A micro servo, shaft down, opens and closes the bottom of a round container by swinging your part sideways.

Datum: shaft axis and the container's lower rim. The opening is 45 mm across, its rim 50 mm, centred 32.4 mm from the shaft. A ledge under the rim has its top 4.0 mm down and a side wall 25.4 mm from the opening's centre.

The servo's horn lies 0.7 to 2.2 mm down. Its hub has 3.6 mm radius; its arm reaches 18 mm, tapering from 5.3 to 3.2 mm wide. A 2 mm screw with a 5 mm washer enters the shaft from below.

A servo mounting screw with a 3.8 mm head, beside the shaft and 8.6 mm from its axis, is driven from below with your part shut.

Stall torque is 150 N mm. A dropped load hits the middle with 11 N. 200 a year.

The space between rim and ledge sets the height. With 0.7 mm of air above and 0.3 mm below, 3 mm is left. A 50 mm disc overlaps the opening by 2.5 mm all round and clears the side wall by 0.4 mm.

I print it flat and solid in PLA, so bending runs along the layers.

The horn lies flush in a pocket 1.5 mm deep with 0.2 mm of play. The pocket's sides carry the torque, so the screw has to hold the part up against weight and knocks, through a 2.4 mm hole in the 1.5 mm floor.

The arm is 13 mm wide. Its edge is then 2.1 mm from the mounting screw's centre, just enough for the 1.9 mm head radius. R6 blends it into the disc.

If the ledge took nothing, 11 N would bend the arm beside the hub with 11 x 28.6 = 315 N mm, about 25 MPa at the pocketed section. PLA stands that.

CAD program (CadQuery, mm):

```python
"""Shutter. Origin on the servo's axis, at the underside; the disc lies toward +x."""

import math
import cadquery as cq

CUP_D = 50
EDGE_BREAK = 0.4
SERVO_OUT = 32  # from the cup's centre to the servo's middle plane
SHUTTER_T = 3
ARM_WIDTH, ARM_BLEND = 13, 6  # a driver passes the arm to reach the ear screws
POCKET_PLAY, POCKET_LEAD = 0.2, 0.3  # round the horn
SERVO_LENGTH = 22.8
SERVO_END = 6.1  # from the output's axis to the nearer end
SERVO_MID = SERVO_END - SERVO_LENGTH / 2
HORN_HUB_R, HORN_ROOT_R, HORN_TIP_R, HORN_REACH, HORN_T = 3.6, 2.65, 1.6, 18, 1.5
CENTRE_HOLE = 2.4
SWING_R = math.hypot(SERVO_MID, SERVO_OUT)


def horn_outline(play=0.0):
    """The horn seen along its axis, its arm along +x."""
    reach = HORN_REACH - HORN_TIP_R
    root, tip = HORN_ROOT_R + play, HORN_TIP_R + play
    return (
        cq.Sketch()
        .circle(HORN_HUB_R + play)
        .polygon([(0, -root), (reach, -tip), (reach, tip), (0, root), (0, -root)])
        .push([(reach, 0)])
        .circle(tip)
        .reset()
        .clean()
    )


shutter = (
    cq.Workplane("XY")
    .moveTo(SWING_R, 0)
    .circle(CUP_D / 2)
    .extrude(SHUTTER_T)
    .moveTo(SWING_R / 2, 0)
    .slot2D(SWING_R + ARM_WIDTH, ARM_WIDTH)
    .extrude(SHUTTER_T)
    .edges("|Z")
    .filter(lambda e: 1 < e.Center().x < SWING_R)
    .fillet(ARM_BLEND)
    .faces("|Z")
    .edges()
    .chamfer(EDGE_BREAK)
)

# the horn lies flush in a pocket that takes its torque
pocket = (
    cq.Workplane("XY", origin=(0, 0, SHUTTER_T))
    .placeSketch(horn_outline(POCKET_PLAY))
    .extrude(-HORN_T)
)
shutter = shutter.cut(pocket)
pocket_rim = shutter.faces(">Z").val().innerWires()[0].Edges()
shutter = shutter.newObject(pocket_rim).chamfer(POCKET_LEAD)

result = shutter.faces("<Z").workplane(origin=(0, 0, 0)).hole(CENTRE_HOLE)
```
